A street sweeper carries its front brushes on a bracket that bolts to the nose of the frame. This part closes the frame's nose and takes those bolts.

Datum: the middle between the two nose rails, at their mid-height.

- Rails: box tubes 40 wide and 60 high, centred 120 mm to each side. The part is welded across their ends.
- Bracket: a flat plate held by four M10 bolts at 60 mm to each side, 25 below and 55 above the datum. The bolts go in from the front, and nobody can reach behind. They enter 12 mm.
- Load: a pitching moment of 400 Nm, bumps included.
- Room: 156 mm to each side, 100 above and 47 below; a cable slot starts there.
- Outdoors, with road salt.
- 200 a year.

The bolts can't have nuts, so the plate itself must hold the threads. I make it of 10 mm mild steel, laser-cut, then drilled and tapped M10 in a jig. It is welded in and powder-coated with the frame.

The two bolt rows are 80 mm apart, so 400 Nm puts 5,000 N on a row and 2,500 N on a bolt. The upper bolts sit about 47 mm from the nearest corner of a rail. Over a strip 60 mm wide that bends the plate to 2,500 × 47 / 1,000 = 118 MPa, half of yield. At 6 mm it would be 326 MPa, and the plate would give.

It measures 296 x 120 mm, which covers both rails and reaches 20 mm past the upper bolts. An 80 x 70 mm window in the middle saves about 0.4 kg and leaves over 20 mm of steel to the upper threads.

The part in build123d (millimetres):

```python
"""End plate, drawn lying on its front face; the rails meet it at z 10.
x runs across the machine and y is the height above the road, so the brief's datum lies at x 0, y 370."""

from build123d import *

ROOT_BOLTS = [(y, z) for y in (-60, 60) for z in (345, 425)]  # four M10 on 120 x 80
UP = (0, 0, 1)
BASE = (Align.CENTER, Align.CENTER, Align.MIN)


def spot(place, *at):
    return (place * Pos(*at or (0, 0, 0))).position


def way_of(place, way=UP):
    return spot(place, *way) - place.position


def outline(points):
    """A closed sketch. A third number rounds that corner, or chamfers it if it is negative."""
    with BuildSketch() as sketch:
        with BuildLine():
            Polyline(*[p[:2] for p in points], close=True)
        make_face()
        for x, y, size in (p for p in points if len(p) > 2):
            corner = sketch.vertices().sort_by_distance((x, y, 0))[0]
            (fillet if size > 0 else chamfer)(corner, abs(size))
    return sketch.sketch


def oblong(x0, x1, y0, y1, r=0):
    return outline([(x, y, r) if r else (x, y) for x, y in ((x0, y0), (x1, y0), (x1, y1), (x0, y1))])


def prism(sketch, z0, z1, mode=Mode.ADD, place=Location()):
    extrude(place * Pos(0, 0, z0) * sketch, z1 - z0, dir=way_of(place), mode=mode)


def block(x0, x1, y0, y1, z0, z1, r=0, mode=Mode.ADD):
    prism(oblong(x0, x1, y0, y1, r), z0, z1, mode)


def placed(places):
    return [p if isinstance(p, Location) else Pos(*p) for p in places]


def rounds(d, z0, z1, places=((0, 0),), mode=Mode.ADD):
    with Locations(*[p * Pos(0, 0, z0) for p in placed(places)]):
        Cylinder(d / 2, z1 - z0, align=BASE, mode=mode)


def holes(d, places=((0, 0),), z0=-20, z1=20):
    rounds(d, z0, z1, places, Mode.SUBTRACT)


with BuildPart() as part:
    block(-148, 148, 325, 445, 0, 10, 10)
    holes(10, ROOT_BOLTS)
    block(-40, 40, 350, 420, 0, 10, 20, Mode.SUBTRACT)

result = part.part
```
